- Job: carries a rope pulley near the floor of a workshop press, on an end plate of the frame. The rope keeps the press's table level while it is winched.
- Datum: the inner face of the 6 mm steel end plate, at pulley height. The plate reaches 37 mm below and 35 mm above that height.
- Pulley axis: 39 mm from the datum on the right of the press, 99 mm on the left. Stock should hold one kind of piece for both.
- The pulley turns on a pin with an M12 end and an 18 mm nut. The rope runs 7.5 mm in front of the face that the pin's shoulder rests on.
- Load: 400 N upward and 400 N away from the end plate, slow, by hand.
- Indoors, oily dust.
- 1,200 a year.

The brief wants one piece for two pulley positions, so I put both holes in one flat plate: 12.5 mm, at 39 and 99 mm from the root. Each side uses one and leaves the other empty.

The plate is 8 mm S235, 117 mm long and 36 mm high, which fits on the end plate with room for a weld above and below. The far hole is the worst: 400 N x 99 mm on a section of 8 x 36²/6 = 1,728 mm³ gives 23 MPa. The pull away from the end plate acts 11.5 mm beside the plate's middle and adds about 13 MPa.

It is laser-cut, holes included, and tumbled. The square root edge is welded to the end plate, and the free corners are rounded by 12 mm. Powder coating follows on the welded frame.

CAD program (FreeCAD, mm):

```python
"""Pulley lug. One hole serves the right pulley, the other the left.

From the right pulley's axis, y upward; the end plate's inner face is at x = 39.
"""

import FreeCAD as App
import Part
from FreeCAD import Vector

POST_X = 430
POST_W = 90
BASE_END_T = 6
LUG_T = 8
ROPE_X = 400
PULLEY_R = POST_X - ROPE_X
PULLEY_LEFT = ROPE_X - PULLEY_R


def holes(shape, d, places):
    """Through holes along z."""
    for x, y in places:
        shape = shape.cut(Part.makeCylinder(d / 2, LUG_T + 2, Vector(x, y, -1)))
    return shape


root, tip = POST_W / 2 - BASE_END_T, PULLEY_LEFT - POST_X - 18
lug = Part.makeBox(root - tip, 36, LUG_T, Vector(tip, -18, 0))
tip_corners = [
    e for e in lug.Edges
    if abs(e.CenterOfMass.x - tip) < 0.01 and abs(e.CenterOfMass.z - LUG_T / 2) < 0.01
]
lug = lug.makeFillet(12, tip_corners)
lug = holes(lug, 12.5, [(0, 0), (PULLEY_LEFT - POST_X, 0)])

result = lug
Part.show(result)
```
